- Ring that carries the magnets of an outer-rotor motor and closes their magnetic circuit.
- Datum: the flange face of the rotor hub, Ø48. Distances run rearward.
- The hub offers a seat Ø45.55, 4.5 long: full round for the first 2, then fingers between the magnets.
- 22 magnets of alternating polarity, outside Ø45.55, stand from 2 to 12. They are to be held on the ring's inside; each weighs 0.57 g.
- Field at the air gap: about 0.6 T averaged over a pole pitch of 6 mm.
- The fixed housing around it has a Ø51.6 bore.
- Behind it stands the rim of the fixed stator carrier, Ø46 to Ø52.36, whose end lies at 12.3.
- 3,000 rpm, dry indoor air. Low mass matters, since it sits at the rotor's largest radius.
- 3,000 needed yearly.

The ring must conduct flux, so it is mild steel, S235, turned from tube. Half of each pole's flux passes along the wall: 0.6 T × 3 mm / 1.2 mm = 1.5 T. That is below saturation with some room for leakage, and more wall would only add inertia.

With a 1.2 wall round a Ø45.6 bore the outside is Ø48, flush with the hub's flange and 1.8 clear of the housing.

The bore leaves 0.05 on the diameter for adhesive, on the hub's seat and on the magnets alike. At 3,000 rpm a magnet pulls outward with only about 1.2 N, and it pulls against the ring, so no band is needed.

The length is 12, from the flange to the magnets' far end. That leaves 0.3 to the stator carrier's rim, so the ring can't grow rearward. A 0.3 chamfer leads the ring onto the hub, and 5 µm of nickel keeps rust off.

CAD program (CadQuery, mm):

```python
"""Rotor yoke.

z = 0 lies on the end away from the hub, and z points to the hub's flange, which is at z = 12.
A name that ends in _Z is a station from the actuator's rear face.
"""

import cadquery as cq

LEAD, BREAK = 0.3, 0.2  # lead-in chamfer and broken edge
LAMINATIONS = 28
LAMINATION_T = 0.35
STACK_Z = 18.6
STATOR_D = 42
AIR_GAP = 0.3
MAGNET_T = 1.5
MAGNET_L = 10
YOKE_D = 48
ROTOR_WEB_Z = 30.5
STACK_L = LAMINATIONS * LAMINATION_T
MAGNET_Z = STACK_Z + (STACK_L - MAGNET_L) / 2
YOKE_BORE = STATOR_D + 2 * (AIR_GAP + MAGNET_T)

yoke = (
    cq.Workplane("XY")
    .circle(YOKE_D / 2)
    .circle(YOKE_BORE / 2)
    .extrude(ROTOR_WEB_Z - MAGNET_Z)
    .faces("<Z")
    .edges()
    .chamfer(BREAK)
    .faces(">Z")
    .edges(cq.selectors.RadiusNthSelector(0))
    .chamfer(LEAD)
    .faces(">Z")
    .edges(cq.selectors.RadiusNthSelector(-1))
    .chamfer(BREAK)
)

result = yoke
```
